Two uprights stand side by side in the column of a serving robot. At three heights something must join them and carry the screen's housing; 9,000 pieces a year.
- Uprights: front faces in one plane, 16 mm wide, centred 42 mm left and right of the middle, with a tapped M5 hole at each height.
- Housing: plastic bosses for 3.5 mm screws, 116 mm left and right of the middle. They end in the same plane as the uprights.
- At two of the heights a computer board hangs behind, on M3 threads 22 mm left and right of the middle.
- Electronics leave 8 mm free in front of the uprights.
- A person pushing on one edge of the screen puts about 35 N, backward, on one end.
- Dry, indoors.

All the seats lie in one plane, so a flat bar is enough and nothing needs bending. It is laser cut from 2.5 mm mild steel and zinc plated. It measures 248 x 26 mm, with 5 mm corners.

The bar overhangs the uprights, and the push decides its section. 35 N at 74 mm from the upright's screw gives 2.6 N m. Beside the 5.5 mm screw hole 20.5 mm of width is left, and the stress there is about 120 MPa, half of what S235 bears.

Three pairs of holes serve the three neighbours: 4.5 mm for the housing, 5.5 mm for the uprights and 3.4 mm for the board. Only two heights carry the board, but every bar has its holes. One piece then fits all three places and can't be mixed up. With low screw heads on its front the bar stays well inside the 8 mm.

The model, in CadQuery:

```python
"""Cross tie."""

import cadquery as cq

UPRIGHT_X = 42
TIE_T = 2.5
TIE_BOSS_X = 116
TIE_BOARD_X = 22
FREE = {3: 3.4, 4: 4.5, 5: 5.5, 6: 6.6}  # clearance holes
length = 2 * TIE_BOSS_X + 16
width = 26
thickness = TIE_T
holes = [(TIE_BOSS_X, FREE[4]), (UPRIGHT_X, FREE[5]), (TIE_BOARD_X, FREE[3])]

bar = (
    cq.Workplane("XY")
    .box(length, width, thickness, centered=(True, True, False))
    .edges("|Z")
    .fillet(5)
)
for x, d in holes:
    bar = (
        bar.faces(">Z")
        .workplane(origin=(0, 0, thickness))
        .pushPoints([(-x, 0), (x, 0)])
        .hole(d)
    )

result = bar
```
